Sizes count from the handle's pivot axis, in mm.
- The part is the folding metal handle of a plug-in module. Swung forward 90 degrees, it must drive its pivots, and the slide they sit on, 1.4 forward and stay open.
- Shell wall to push on: 1.4 behind the pivots at rest. The slide stops at 1.7.
- Shell ledges, 1.4 from the axis on the handle's side, can stop the swing. They begin 0.45 behind the pivots at rest.
- Each leg runs between a shell cheek at 8.0 from the centreline and a slide ear at 8.775.
- Rivets: tail diameter 1.1, upset to fill a 1.2 hole and finished flush on the inside.
- At rest the shell's chin is 5.0 from the axis and the room ends at 8.3. A plastic grip is moulded round the crossbar.
- Slide load: 6.6 N at rest, rising 4.4 N/mm, plus 10 N from the cage.
- Withdrawal pull: 30 N.
- Yearly need: 100,000.

A stirrup with a cam at the end of each leg needs no further parts to turn the swing into travel. It is half-hard stainless 304, 0.5 mm thick, which leaves 0.1 mm to the ear and 0.175 mm to the cheek. It is stamped and bent in a progressive die.

Each cam is nearly square. One flat, 1.4 mm from the pivot, lies on the wall at rest, so the springs hold the handle shut. The other is 2.8 mm away and gives the 1.4 mm stroke at 90 degrees. The 0.6 mm heel between them reaches 2.94 mm at about 70 degrees. The handle therefore passes centre and stays open, still short of the slide's stop. The first flat then lies on the ledges.

The rivet holes are countersunk inside for a flush tail. The crossbar is the weak place: 30 N at its middle gives 30 x 16.35 / 8 = 61 N·mm, about 820 MPa in bare strip, if the legs hold its ends rigid. They are the same thin strip and give, so the moment can near 30 x 16.35 / 4 = 123 N·mm, about 1,640 MPa. Half-hard 304 yields at about 760 MPa, so a bare crossbar would stay bent either way. It depends on the moulded grip for strength and stiffness, which a pull test must prove.

The model, in CadQuery:

```python
"""Bail. A stirrup whose legs end in square cams. The springs hold a long flat on the shell at home, and another
at 90 degrees, past centre, where the latch is open and the first flat lies on the shell's ledges."""

import cadquery as cq

SIDE = 18.35 / 2
CAM_WALL = 2.8
PLAY, SLIDE_T, BAIL_T, STROKE = 0.1, 0.4, 0.5, 1.4
TRACK = SIDE - SLIDE_T - PLAY  # the face that the slide runs on
PIVOT_X = 1.4
HUB = CAM_WALL - PIVOT_X  # the bail's sizes count from its pivot
LEG_FRONT, LEG_BULGE, LEG_REAR, BAR_Z = -1.45, -2.1, 0.35, -6.45
HEEL_R = 0.6  # the cam's heel, the corner between its two flats
RIVET_TAIL = 1.2  # once upset, when it fills its hole
UPSET_D = 1.9


def outline(points):
    """A polygon as a sketch; a third number rounds that corner."""
    corners = [p[:2] for p in points]
    s = cq.Sketch().polygon(corners + corners[:1])
    for x, y, r in (p for p in points if any(p[2:])):
        s = s.reset().vertices(cq.selectors.NearestToPointSelector((x, y, 0))).fillet(r)
    return s.reset()


def block(side, bottom, r):
    """A block across the bail, up to the top of the legs, with its two lower edges rounded."""
    return (
        cq.Workplane("YZ")
        .polyline([(-side, bottom), (side, bottom), (side, top), (-side, top)])
        .close()
        .extrude(-LEG_BULGE, both=True)
        .edges("|X and <Z")
        .fillet(r)
    )


LEG = [(LEG_REAR, -1.3, 0.3), (HUB, -0.8, 0.6), (HUB, HUB + STROKE, HEEL_R), (LEG_FRONT, HUB + STROKE, 0.8), (LEG_FRONT, 0.8, 2), (LEG_BULGE, -2.2, 2), (LEG_FRONT, -4.6, 1)]

top = HUB + STROKE

# the strip, bent with an inside radius of its thickness
strip = block(TRACK, BAR_Z, 2 * BAIL_T).cut(block(TRACK - BAIL_T, BAR_Z + BAIL_T, BAIL_T))

profile = (
    cq.Workplane("XZ")
    .placeSketch(outline([(LEG_REAR, BAR_Z), *LEG, (LEG_FRONT, BAR_Z)]))
    .extrude(SIDE, both=True)
)
bail = strip.intersect(profile)

# rivet holes, countersunk from the inside of each leg
for plane, s in (("ZX", -1), ("XZ", 1)):
    bail = (
        bail.copyWorkplane(cq.Workplane(plane, origin=(0, s * (TRACK - BAIL_T), 0)))
        .pushPoints([(0, 0)])
        .cskHole(RIVET_TAIL, UPSET_D, 90, depth=BAIL_T)
    )

result = bail
```
